Design the piece that fixes a mower's cutting disc to its motor shaft; 30,000 a year, wet and gritty, at 3,200 rpm clockwise from above with a peak of 0.3 N m. The shaft hangs down 12 mm from the face of a 12 mm collar; it is 8 mm thick, has an M4 thread in its end, and a flat 3.5 mm from the axis, centred 5 mm below the collar. The disc lies 10 mm below the collar, with a 13.2 mm centre hole and three 4.5 mm holes at a radius of 11 mm, and leaves a space 34 mm across above it. Motor screws stand close above the collar's face.

The disc must run true at 3,200 rpm, so pilot, shoulder and bore are turned from aluminium bar in one chucking.

The body is 30 mm across and 10 mm long, which fills the height between collar and disc and stays below the motor's screws. A pilot of 13 mm, 2.5 mm long, centres the disc. The shaft ends 0.5 mm inside the pilot, so a screw and washer on its end pull the hub against the collar and not against the shaft. While the motor drives, the disc's drag tends to tighten that screw.

An M4 set screw from the side bears on the flat and carries the torque. Its standard flat point is 2.5 mm wide, so 0.3 N m loads its edge with 0.3 / 0.00125 = 240 N. Three M4 threads at a radius of 11 mm hold the disc. The nearest two stand at 60 degrees to the set screw, so the holes don't meet. The bore's mouth and the pilot's end have 0.5 mm chamfers.

The part in CadQuery (millimetres):

```python
"""Hub."""

import cadquery as cq

HUB_D = 30
HUB_LENGTH = 10
HUB_PILOT = 13
HUB_SCREW_R = 11
HUB_SET_Z = 5
SPINDLE_D = 8
HUB_PILOT_LENGTH = 2.5
HUB_CHAMFER = 0.5


def make_hub():
    """The end screw draws it against the collar of the motor's shaft; the set screw on the flat carries the torque. It turns clockwise from above, which tightens the end screw.
    z = 0 is the shoulder that the disc lies against, and z runs up to the collar's face at 10."""
    r, pilot, bore_r, low, c = HUB_D / 2, HUB_PILOT / 2, SPINDLE_D / 2, -HUB_PILOT_LENGTH, HUB_CHAMFER
    hub = (
        cq.Workplane("XZ")
        .polyline([(bore_r, low), (pilot - c, low), (pilot, low + c), (pilot, 0), (r - c, 0), (r, c), (r, HUB_LENGTH - c), (r - c, HUB_LENGTH),
                   (bore_r + c, HUB_LENGTH), (bore_r, HUB_LENGTH - c)])
        .close()
        .revolve(360, (0, 0), (0, 1))
        .copyWorkplane(cq.Workplane("XY", origin=(0, 0, HUB_LENGTH)))
        .polarArray(HUB_SCREW_R, 60, 360, 3)
        .hole(4)
    )
    set_screw = cq.Workplane("YZ").center(0, HUB_SET_Z).circle(2).extrude(r)
    return hub.cut(set_screw)


result = make_hub()
```
